- Centres two flanged water castings on each other and seals the joint between them.
- Datum: the plane where the flanges meet. Screws and a pin take the pull and the torque.
- Each casting has a socket 26 mm deep: 60 mm bore for the first 15 mm, then a short cone to 58 mm.
- Water passage on both sides: 52 mm.
- 12 bar, fresh or dirty water. The joint is pushed together straight, and opened at overhaul.
- 40 a year.

With the loads taken elsewhere, this part only has to fit and seal. It is a sleeve 51 mm long, turned from 6061 tube and anodised against wear and dirty water. Each end stops 0.5 mm short of its socket's floor, so the flanges meet first.

The middle is 59.94 mm across, 0.06 under the sockets, and centres the castings. From 14.5 mm out each end steps down to 57.94, and the O-ring sits there. It passes the wide mouth freely and is squeezed only over the last few millimetres.

The grooves are 1.55 mm deep for 2 mm cord. In the 58 mm bore that leaves 1.58 mm, a squeeze of 21%. The bore is 50 mm, so the sleeve stands only 1 mm into the passage all round. The thinnest wall, under the grooves, is 2.4 mm.

The model, in CadQuery:

```python
"""Nipple. Centres the return bend on the pan elbow, and seals in both."""

import cadquery as cq

SPIGOT_D = 60
WATER_D = 50
SPIGOT_PLAY = 0.06
SOCKET_LENGTH = 26
SOCKET_STEP_AT, SPIGOT_SEAL_AT = 15, 21  # the waterway's joints are pushed straight together, each over a spigot with an O-ring, and bolted
SEAL_DROP = 2
RING_DEPTH = 1.55
RING_WIDTH = 2.8


def turned(points, plane="XZ"):
    """Half section of a round piece from (diameter, z); a third number chamfers that corner."""
    corners = [cq.Vector(p[0] / 2, p[1]) for p in points]
    out = []
    for k, (corner, point) in enumerate(zip(corners, points)):
        neighbours = (corners[k - 1], corners[(k + 1) % len(corners)])
        out += [corner + (other - corner).normalized() * point[2] for other in neighbours] if len(point) > 2 else [corner]
    return cq.Workplane(plane).polyline([(p.x, p.y) for p in out]).close()


def groove(d, z, depth=RING_DEPTH, width=RING_WIDTH):
    """Corners of a groove centred at z, for a profile that runs upward."""
    return [(d, z - width / 2), (d - 2 * depth, z - width / 2), (d - 2 * depth, z + width / 2), (d, z + width / 2)]


def spigot(d, root, way, length=SOCKET_LENGTH - 0.5, seal=SPIGOT_SEAL_AT, step=SOCKET_STEP_AT):
    """Corners of a stepped spigot with its O-ring groove, for a profile that runs upward; it points up (1) or down (-1) from z = root."""
    nose = d - SEAL_DROP
    corners = [(d, step - 0.5, 0.5), (nose, step - 0.5), *groove(nose, seal), (nose, length, 1)]
    return [(across, root + way * z, *chamfer) for across, z, *chamfer in corners][::way]


d, end = SPIGOT_D - SPIGOT_PLAY, SOCKET_LENGTH - 0.5
nipple = turned(
    [(WATER_D, -end, 0.5), *spigot(d, 0, -1), *spigot(d, 0, 1), (WATER_D, end, 0.5)]
).revolve(360, (0, 0, 0), (0, 1, 0))

result = nipple
```
